Each digit of a wrist-driven prosthetic hand is pulled shut by a line. A spring inside its first hinge has to open it again.
- It sits round a sleeve of 4.97 mm, in a room 10.2 mm across and 6.2 mm wide.
- One leg rests in the moving link, in a pocket reaching 6.5 mm forward from the axis. The other presses the roof of a pocket in the fixed fork, 11 mm long and 2.1 wide.
- At rest the digit stands 0 to 15 degrees off its straight stop; the whole swing is 90 degrees.
- The heaviest digit weighs about 8.8 N mm on the hinge and must be lifted from rest.
- More torque than needed is taken from the wearer's grip.
- Half a million cycles, in sweat.
- 1,000 a year.

A long stroke in a small room wants a soft spring: thin wire, a wide coil and many turns. I take 0.7 mm wire of 301 spring stainless on a 9 mm mean diameter. The coil is 9.7 mm outside, and its seven turns are 5.98 mm wide, with 0.05 mm between them so that they don't rub.

The rate is 193,000 x 0.7^4 / (64 x 9 x 7.22) = 11.1 N mm/rad. Wound 70 degrees at rest, it gives 13.6 N mm, half as much again as the heaviest digit. Let out 15 degrees to the stop, it still gives 10.7.

The model shows the spring in place, with those 70 degrees already wound in. Made to that shape it would give nothing at rest. Its free shape, to which it must be made, has 6.85 turns on a 9.26 mm mean diameter, and its long leg points 55 degrees to the back-of-hand side of the short leg's line, not 15 degrees to the palm side as drawn. At 9.96 mm outside it still enters its room.

After a full 90 degrees from rest the torque is 31 N mm and the wire sees about 980 MPa, half its tensile strength. That should last, but it needs a cycle test.

The legs are straight: 5 mm in the link, where room is short, and 10 mm in the fork, where the length lowers the force on the pocket.

The model, in build123d:

```python
"""Knuckle spring, drawn as it sits at rest, already wound 70 degrees: not its free shape.

The hinge's axis is Y; X points to the fingertip and Z out of the back of the hand.
"""

from build123d import *

SPRINGS = {"knuckle": (0.7, 4.5, 0.75, 7, 15, 70), "joint": (0.6, 3.4, 0.65, 8, 22, 60)}
SHORT_LEG = 5
LEG = 10


def spring_width(kind):
    _, _, pitch, turns, legs, _ = SPRINGS[kind]
    return pitch * (turns + legs / 360)


def spring_coil(kind):
    """The coil's centre line about Y. It starts on the back, where the first leg comes from +X."""
    _, radius, pitch, *_ = SPRINGS[kind]
    return Edge.make_helix(pitch, spring_width(kind), radius).moved(Plane((0, spring_width(kind) / 2, 0), x_dir=(0, 0, 1), z_dir=(0, -1, 0)).location)


def spring_tips(kind):
    coil = spring_coil(kind)
    return coil @ 0 + Vector(SHORT_LEG, 0, 0), coil @ 1 + Vector(-LEG, 0, 0).rotate(Axis.Y, -SPRINGS[kind][4])


kind = "knuckle"

coil, (first, last) = spring_coil(kind), spring_tips(kind)
turns = [coil.trim(k / 15, (k + 1) / 15) for k in range(15)]
with BuildPart() as spring:
    with BuildSketch(Plane(first, z_dir=(-1, 0, 0))):
        Circle(SPRINGS[kind][0] / 2)
    sweep(path=Wire([Edge.make_line(first, coil @ 0), *turns, Edge.make_line(coil @ 1, last)]))

result = spring.part
```
